Behind a robot's nodding screen, a neck cover hides the pitch joint. Its rear half comes off when the head's cable has to be unplugged.

Origin: robot's centre on the floor; y backward, z up. The pitch axis runs across at y 34, z 1230.4.
- The front half ends on a seam that passes through the axis. Its top is a barrel of 27 mm radius and 138 mm width, which this half continues.
- Fixed cheeks inside have round heads of 22.5 mm radius.
- Turning hubs, 18 mm in diameter, leave at both ends of the barrel.
- The torso meets the neck at z 1157, where it is 176 mm wide.
- A 12 mm thick crossbar has its rear face at y 84, with through holes at x ±22, z 1184. Bosses for 3.5 mm screws stand on its front.
- Light knocks only; 2,000 a year.

Service decides the fastening: two screws from behind hold both halves, and taking them out frees this one. They pass through it and the crossbar into the front half's bosses. A 25 mm screw, less a 2.5 mm floor and the 12 mm bar, still bites about 10 mm.

The part is PC-ABS, moulded and painted. It draws backward, so the mould forms the screw cups without slides. Their 7.4 mm bores take the screw heads below the surface.

The wall is 3 mm. Under the 27 mm barrel that leaves a 24 mm radius inside, 1.5 mm clear of the cheeks.

At each end of the barrel a notch 20 mm high ends in a half round about the axis, 1 mm clear of the hub. It is open toward the seam, so the half slides on from behind with the head in place.

Below the barrel the skin spreads to the torso's width and stops 0.3 mm above the seam's middle.

CAD program (build123d, mm):

```python
"""Neck back."""

import math
from functools import cache
from build123d import *

UP = (0, 0, 1)
DOWN = (0, 0, -1)
BACK = (0, 1, 0)
RIGHT = (1, 0, 0)
SIDES = (-1, 1)
FAR = (-400, 400)  # right through the robot
WALL = 3
SEAM = 0.6  # between neighbouring shells
DRAFT = 0.7
CUP_FLOOR = 2.5
CLEAR = {2.2: 2.5, 2.9: 3.2, 3: 3.4, 3.5: 3.9, 4: 4.5, 5: 5.5, 6: 6.6}
NECK = [(1149, 101, 20, 122, 70, 0, 0), (1157, 88, 34, 119, 76, 0, 0), (1170, 76, 43, 116, 78, 0.03, 0.03), (1183, 70, 44, 114, 75, 0.12, 0.12),
        (1200, 69, 22, 112, 62, 0.25, 0.25), (1215, 69, -2, 106, 46, 0.32, 0.32), (1231, 69, -18, 98, 34, 0.35, 0.35), (1269, 69, -22, 90, 32, 0.35, 0.35)]
NECK_SEAM_Z = 1157
HEAD_AT = (0, -3, 1294)
HEAD_TILT = 17
PIVOT_IN_HEAD, BARREL = (-50, -54), 27
THROAT = (41, 1203)  # where the barrel ends below: the head's back stays 25 from it when it nods
TIE_Y = 78
TIE_Z = 1184
TIE = (12, 35)
NECK_SCREW_X = 22


def level(z):
    return Plane.XY.offset(z)


def flank(x):
    """Sketch plane at x, with y across and z up; its normal points to the right."""
    return Plane(origin=(x, 0, 0), x_dir=BACK, z_dir=RIGHT)


def seat(point, out):
    """A screw's place: z points out of the hole, toward the driver."""
    out = Vector(out)
    return Plane(origin=point, x_dir=out.cross(Vector(UP)).cross(out) if abs(out.Z) < 0.9 else Vector(RIGHT), z_dir=out).location


def oblong(width, height, radius, at=(0, 0)):
    return [(at[0] + x * width / 2, at[1] + y * height / 2, radius) for x, y in ((-1, -1), (1, -1), (1, 1), (-1, 1))]


def polar(radius, degrees):
    return radius * math.cos(math.radians(degrees)), radius * math.sin(math.radians(degrees))


def outline(corners, grow=0):
    """A face through corners (u, v, radius), grown all round."""
    points = [Vector(*c[:2]) for c in corners]
    hand = math.copysign(1, sum(a.cross(b).Z for a, b in zip(points, points[1:] + points[:1])))
    runs = []
    for k, corner in enumerate(corners):
        into, onward = (points[k] - points[k - 1]).normalized(), (points[(k + 1) % len(points)] - points[k]).normalized()
        point = points[k] + (into + onward).cross(Vector(0, 0, hand)) * (grow / (1 + into.dot(onward)))
        if len(corner) < 3 or not corner[2]:
            runs.append([point])
            continue
        radius = max(corner[2] + grow * math.copysign(1, into.cross(onward).Z * hand), 0.4)
        half = math.acos(into.dot(onward)) / 2
        cut = radius * math.tan(half)
        runs.append([point - into * cut, point + (onward - into).normalized() * (radius / math.cos(half) - radius), point + onward * cut])
    edges = []
    for run, following in zip(runs, runs[1:] + runs[:1]):
        edges += [Edge.make_three_point_arc(*run)] if len(run) == 3 else []
        edges += [Edge.make_line(run[-1], following[0])] if (run[-1] - following[0]).length > 1e-6 else []
    face = Face(Wire(edges))
    return face if face.normal_at().Z > 0 else -face


def prism(plane, face, depth):
    return Solid.extrude(plane * face, plane.z_dir * depth)


def row_at(rows, z):
    """The row at height z, on curves that never overshoot the given rows."""
    steps = [b[0] - a[0] for a, b in zip(rows, rows[1:])]
    rates = [[(v - u) / h for u, v in zip(a, b)] for a, b, h in zip(rows, rows[1:], steps)]
    slopes = [rates[0], *([2 * p * q / (p + q) if p * q > 0 else 0 for p, q in zip(a, b)] for a, b in zip(rates, rates[1:])), rates[-1]]
    k = max(0, min(sum(r[0] <= z for r in rows) - 1, len(steps) - 1))
    h, t = steps[k], (z - rows[k][0]) / steps[k]
    return [(1 + 2 * t) * (1 - t) ** 2 * a + t * (1 - t) ** 2 * h * p + t * t * (3 - 2 * t) * b + t * t * (t - 1) * h * q
            for a, b, p, q in zip(rows[k], rows[k + 1], slopes[k], slopes[k + 1])]


def on_row(row, turn):
    z, half, front, back, widest, full_front, full_back, *middle = row
    c, s = polar(1, turn)
    full = (full_front + full_back) / 2 + (full_back - full_front) / 2 * s
    v = s * (1 + full * c * c)
    return Vector(sum(middle) + half * c * (1 + full * s * s), widest + (back - front) / 2 * v + ((back + front) / 2 - widest) * v * v, z)


def normal(rows, z, turn):
    row = row_at(rows, z)
    return (on_row(row, turn + 0.1) - on_row(row, turn - 0.1)).cross(on_row(row_at(rows, z + 2), turn) - on_row(row_at(rows, z - 2), turn)).normalized()


def spot(rows, z, turn, inset=0):
    """The point at height z that lies so far under the skin; turn is 0 on the right and -90 in front."""
    out = normal(rows, z, turn)
    flat = Vector(out.X, out.Y)
    return on_row(row_at(rows, z), turn) - flat * (inset / flat.length ** 2)


def closed(points):
    return Wire([Edge.make_spline(points, periodic=True, parameters=list(range(len(points) + 1)))])


def hoop(rows, z, inset=0, start=90):
    return closed([spot(rows, z, start + 15 * k, inset) for k in range(24)])


def heights(rows, count):
    return [rows[0][0] + (rows[-1][0] - rows[0][0]) * k / (count - 1) for k in range(count)]


HEAD_PLACE = Location(HEAD_AT, (90 - HEAD_TILT, 0, 0))
PIVOT = (HEAD_PLACE * Pos(0, *PIVOT_IN_HEAD)).position


def round_pivot(radius, degrees):
    """y and z of a point beside the pitch axis; 0 degrees is behind it."""
    y, z = polar(radius, degrees)
    return PIVOT.Y + y, PIVOT.Z + z


def round_head(radius, behind, ahead):
    """Two corners that take an outline from a point behind the pitch axis, over it at this radius, to a point ahead."""
    spokes = [(y - PIVOT.Y, z - PIVOT.Z) for y, z, *_ in (behind, ahead)]
    start, end = (math.degrees(math.atan2(z, y) + way * math.acos(radius / math.hypot(y, z))) % 360 for (y, z), way in zip(spokes, (1, -1)))
    quarter = (end - start) / 4
    return [(*round_pivot(radius / math.cos(math.radians(quarter)), start + k * quarter), radius) for k in (1, 3)]


@cache
def neck(inset=0):
    nape = (160, 1162)
    profile = [(0, 1130), (nape[0], 1130), nape, *round_head(BARREL, nape, THROAT), (*THROAT, 1), (THROAT[0], 1180), (0, nape[1])]
    return Solid.make_loft([hoop(NECK, z, inset) for z in heights(NECK, 17)]) & prism(flank(-120), outline(profile, -inset), 240)


def behind_neck_seam(shift=0):
    points = [Vector(row_at(NECK, min(max(z, NECK[0][0]), NECK[-1][0]))[4] + shift, z) for z in range(NECK[0][0] - 40, NECK[-1][0] + 50, 10)]
    corners = [points[-1], Vector(220, points[-1].Y), Vector(220, points[0].Y), points[0]]
    return prism(flank(-160), Face(Wire([Edge.make_spline(points), *(Edge.make_line(a, b) for a, b in zip(corners, corners[1:]))])), 320)


def pin(at, diameter, start, end):
    """A plain round from start to end along a seat's axis."""
    return at * Solid.make_cylinder(diameter / 2, end - start, level(start))


def cone(at, diameter, start, end):
    """A drafted round that has its diameter at start, and widens toward end."""
    plane = Plane(origin=(0, 0, start), z_dir=UP if end > start else DOWN)
    return at * Solid.make_cone(diameter / 2, diameter / 2 + abs(end - start) * math.tan(math.radians(DRAFT)), abs(end - start), plane)


def cup(at, bore=6.6, length=60):
    """A screw cup, from the face that it stands on out to the wall."""
    return cone(at, bore + 4, 0, length)


def cup_bore(at, screw=3, bore=6.6, length=60):
    return cone(at, bore, CUP_FLOOR, length) + pin(at, CLEAR[screw], -1, CUP_FLOOR + 1)


def box(x, y, z):
    """A block between (low, high) on each axis."""
    return Solid.make_box(x[1] - x[0], y[1] - y[0], z[1] - z[0], Plane((x[0], y[0], z[0])))


def neck_seats(end):
    """On the tie's front (-1) or back (1) face."""
    return [seat((side * NECK_SCREW_X, TIE_Y + end * TIE[0] / 2, TIE_Z), BACK) for side in SIDES]


def hub_notch(end):
    """Round the hubs, and open toward the other half of the neck."""
    return prism(flank(-100), outline(oblong(60, 20, 10, (PIVOT.Y - end * 20, PIVOT.Z))), 200) - box((-55, 55), FAR, (1100, 1300))


with BuildPart() as shell:
    add(neck())
    add(neck(WALL) - [cup(at, 7.4) for at in neck_seats(1)], mode=Mode.SUBTRACT)
    add(behind_neck_seam(SEAM / 2), mode=Mode.INTERSECT)
    add([box(FAR, FAR, (1100, NECK_SEAM_Z + SEAM / 2)), *hub_notch(1).solids()], mode=Mode.SUBTRACT)
    add([cup_bore(at, 3.5, 7.4) for at in neck_seats(1)], mode=Mode.SUBTRACT)

result = shell.part
```
